A trailer's drawbar ends in a ball joint, bolted under a plate at the tail of a field robot. The joint has to hang low enough for the drawbar to pitch. We need one spacer a year.

- Upright M8 screw through plate, spacer and ball, tightened with a nut.
- Ball: 18 mm high between its flat ends, which are 11.5 mm across. The pitch centre is in its middle.
- The joint's shank is 12 mm thick. It swings under the plate, whose edge lies up to 15 mm from the screw in that direction.
- Pitch: 15° up and down, with at least 3 mm left for caked mud.
- The trailer pulls with up to 300 N in knocks.
- Always outdoors.

At the plate's edge, 15 mm from the screw, a shank pitched by 15° rises to 15 × tan 15° + 6 / cos 15° = 10.2 mm above the ball's centre. The ball alone holds the plate at 9 mm, so they would touch. A 5 mm spacer lifts that to 14 mm and leaves 3.8 mm for mud.

I don't go longer, because every millimetre adds to the screw's lever: 300 N at 14 mm is already 4.2 N·m.

The rest follows from the stack. The bore is 8.2 mm for the M8 screw. The outside is 12 mm, so the ball's whole end face is backed. It is turned from 303 stainless, which stands the nut's clamping force and the weather bare. Chamfers of 0.2 mm take off the burrs.

CAD program (build123d, mm):

```python
"""Hitch spacer. Holds the ball clear of the bracket, so that the drawbar can pitch."""

import math
from build123d import *

LEAD_IN = 0.4
HITCH_SPACER = 5


def outline(corners, plane=Plane.XY):
    """A sketch of a polygon whose corners (u, v, radius) are rounded."""
    points, turns = [Vector(c[0], c[1]) for c in corners], []
    for k, (corner, here) in enumerate(zip(corners, points)):
        back, on = (points[k - 1] - here).normalized(), (points[(k + 1) % len(points)] - here).normalized()
        radius, half = corner[2] if len(corner) > 2 else 0, math.radians(back.get_angle(on)) / 2
        reach = radius / math.tan(half)
        turns.append((here + back * reach, here + (back + on).normalized() * (radius / math.sin(half) - radius), here + on * reach) if radius else (here,))
    with BuildSketch(plane) as sketch:
        with BuildLine():
            for k, turn in enumerate(turns):
                if (turn[0] - turns[k - 1][-1]).length > 1e-6:
                    Line(turns[k - 1][-1], turn[0])
                if len(turn) > 1:
                    ThreePointArc(*turn)
        make_face()
    return sketch.sketch


def chamfered(profile):
    """A turned profile (r, z) with the chamfers that its corners (r, z, size) ask for."""
    points = []
    for k, (r, z, *size) in enumerate(profile):
        for other in (profile[k - 1], profile[(k + 1) % len(profile)]) if size else ():
            share = size[0] / math.dist(other[:2], (r, z))
            points.append((r + (other[0] - r) * share, z + (other[1] - z) * share))
        points += [] if size else [(r, z)]
    return points


def turned(profile, at=Location(), mode=Mode.ADD):
    revolve(outline(chamfered(profile), Plane(at * Plane.XZ.location)), Axis.Z.located(at), mode=mode)


def ring(bore, d, z, lead=LEAD_IN):
    return [(bore / 2, z[0], lead), (d / 2, z[0], lead), (d / 2, z[1], lead), (bore / 2, z[1], lead)]


HITCH_SPACER_PROFILE = ring(8.2, 12, (0, HITCH_SPACER), 0.2)
profile = HITCH_SPACER_PROFILE

with BuildPart() as piece:
    turned(profile)

result = piece.part
```
